- Job: closes one side of a marking robot's frame, from the wheel loop back to the sloping outer rail.
- Datum: centre of the front end, y running back along the rail, x outward. The robot's middle is at x = -202.5 mm.
- At y = 0 it continues a 25 × 2 mm tube of 6061, cut square.
- At y = 373 its axis meets that of another 25 mm tube, in the same plane, at 38°.
- A 30 mm wide cross bar lies under it at y = 168. A deck lies on top from y = 206 to 330. A 6 mm web reaches its inner side at y = 236.
- Load: 52 N m of vertical bending.
- Outdoors, rain and road salt.
- 600 a year.

The front end has to continue a 25 × 2 tube, so I use the same tube: equal walls melt evenly in a butt weld. Its section modulus is 770 mm³, so 52 N m gives 67 MPa. Welded 6061 yields near 80 MPa, which is enough but not generous.

The rear end meets its neighbour at only 38°. A full cope at that angle would end in long, thin tips that burn away under the torch. I saw a mitre first, 7 mm short of the other tube's axis, and then cope along it. Saw and drilling jig do all of this without special tooling.

Once welded, the tubes form a closed space, and hot air would blow through the last bead. A 3 mm vent at y = 60 lets it out. It sits at mid-height on the inner side, where vertical bending causes no stress. Left open, though, it lets in salty rain that runs down the rail, and whatever lies below mid-height can't drain. I therefore have the hole closed with a dab of polyurethane sealant once the frame is welded and painted.

CAD program (build123d, mm):

```python
"""Inner rail."""

import math
from build123d import *

WIDTH = 688
TUBE_D = 25
TUBE_WALL = 2
INNER_X = 202.5  # from the robot's middle to the inner rail's axis
OUTER_X = (WIDTH - TUBE_D) / 2
SHOULDER_Y = 358  # from the wheel axle, as is SPLICE_Y; the outer rail begins to slope inward here
SHOULDER_ANGLE = 38
SPLICE_Y = 150  # the inner rail is a piece of its own from here, so that its end can be coped
INNER_RAIL_L = SHOULDER_Y + (OUTER_X - INNER_X) / math.tan(math.radians(SHOULDER_ANGLE)) - SPLICE_Y
COPE_LAND = 7  # a coped end stops this far short of the other tube's axis
VENT_D = 3
ALONG_X = (0, 90, 0)
ALONG_Y = (-90, 0, 0)


def sin(degrees):
    return math.sin(math.radians(degrees))


def tube_section(plane):
    with BuildSketch(plane) as section:
        Circle(TUBE_D / 2)
        Circle(TUBE_D / 2 - TUBE_WALL, mode=Mode.SUBTRACT)
    return section.sketch


INNER_RAIL_CUT = INNER_RAIL_L - COPE_LAND / sin(SHOULDER_ANGLE)
INNER_RAIL_VENT_Y = 60

with BuildPart() as rail:
    extrude(tube_section(Plane.ZX), INNER_RAIL_CUT + TUBE_D)
    with Locations(Location((0, INNER_RAIL_L, 0), (0, 0, SHOULDER_ANGLE))):
        Box(4 * TUBE_D, 8 * TUBE_D, 2 * TUBE_D, mode=Mode.SUBTRACT, align=(Align.MIN, Align.CENTER, Align.CENTER))
        Box(2 * COPE_LAND, 8 * TUBE_D, 2 * TUBE_D, mode=Mode.SUBTRACT)  # mitre
        Cylinder(TUBE_D / 2, 8 * TUBE_D, rotation=ALONG_Y, mode=Mode.SUBTRACT)  # cope for the sloping outer rail
    with Locations(Location((-TUBE_D / 2, INNER_RAIL_VENT_Y, 0), ALONG_X)):
        Cylinder(VENT_D / 2, 4 * TUBE_WALL, mode=Mode.SUBTRACT)  # vent for welding, closed with sealant after painting

result = rail.part
```
